A hand-held cut-off saw needs a front handle that runs from one side of the engine, over the front, to the other side. Positions are from the crankshaft's axis and the saw's datum plane, in the saw's own directions.

- Near end: two M6 screws through the handle, 79 mm forward, 50 and 70 mm down. It bears on a face 20 mm to the near side.
- Far end: one M6 screw, 1 mm forward and 87 mm up. It bears on a face 182.5 mm to the far side.
- All three screws run across the saw. Solid inserts can be fitted in the ends, turned to suit.
- A rubber grip hose of 25 mm bore is pushed on between the ends.
- The saw's top cover reaches 130 mm up. Its front lies within 61 mm forward, but flares out to a far corner 152 mm to the far side. That corner leans back from 80 mm forward at its foot, 80 mm up, to 67 mm at the top. Pass in front of it.
- Load: 200 N at the grip, in any direction.
- Carried by hand, so keep it light. Wet use. 2,000 a year.

One bent tube gives a grip in every holding position and needs no mould. The hose fixes the outside at 25 mm. Aluminium 6061-T4 with a 2 mm wall keeps it light, and the T4 temper still bends.

The tube rises from the near screws, crosses over the front about 135 to 140 mm above the crank, and turns back to the far screw. Two bends do it, both at 70 mm radius, nearly three diameters. Between them 82 mm stays straight, and 45 mm after the second, so the bender has something to grip.

As a hard case, let the near leg take all 200 N crosswise, 190 mm above its upper screw: 38 Nm. With the hole through it the tube keeps about 490 mm³ there, so it sees 77 MPa before the insert helps.

The three 6.6 mm holes go straight across and are drilled in a jig after bending, since springback would shift them. Powder coating finishes it.

CAD program (CadQuery, mm):

```python
"""Front handle."""

import math

import cadquery as cq

HANDLE_D = 25
HANDLE_WALL = 2
HANDLE_BEND = 70
FOOT_Y = (-20, 84)
HANDLE_U, HANDLE_SCREWS_W = -79, (-50, -70)
HANDLE_NEAR = FOOT_Y[0] - HANDLE_D / 2
HANDLE_PATH = [(HANDLE_U, HANDLE_NEAR, -82), (HANDLE_U, HANDLE_NEAR, 140), (-98, 195, 134), (10, 195, 82)]
CORE_HOLES = [w - HANDLE_PATH[0][2] for w in sorted(HANDLE_SCREWS_W)]
HANDLE_FAR = (
    cq.Vector(HANDLE_PATH[-1])
    + (cq.Vector(HANDLE_PATH[-2]) - cq.Vector(HANDLE_PATH[-1])).normalized() * CORE_HOLES[0]
)


def bent_path(points, radius):
    """Polyline through the points, with an arc of the given radius at each inner corner."""
    points = [cq.Vector(p) for p in points]
    edges = []
    start = points[0]
    for before, corner, after in zip(points, points[1:], points[2:]):
        a = (before - corner).normalized()
        b = (after - corner).normalized()
        half = a.getAngle(b) / 2
        arc_start = corner + a * (radius / math.tan(half))
        arc_end = corner + b * (radius / math.tan(half))
        arc_mid = corner + (a + b).normalized() * (radius / math.sin(half) - radius)
        edges.append(cq.Edge.makeLine(start, arc_start))
        edges.append(cq.Edge.makeThreePointArc(arc_start, arc_mid, arc_end))
        start = arc_end
    edges.append(cq.Edge.makeLine(start, points[-1]))
    return cq.Wire.assembleEdges(edges)


handle = (
    cq.Workplane("XY", origin=HANDLE_PATH[0])
    .circle(HANDLE_D / 2)
    .circle(HANDLE_D / 2 - HANDLE_WALL)
    .sweep(bent_path(HANDLE_PATH, HANDLE_BEND))
)

for centre in [(HANDLE_U, HANDLE_NEAR, w) for w in HANDLE_SCREWS_W] + [HANDLE_FAR.toTuple()]:
    handle = handle.cut(
        cq.Workplane("XZ", origin=centre).circle(6.6 / 2).extrude((HANDLE_D + 2) / 2, both=True)
    )

result = handle
```
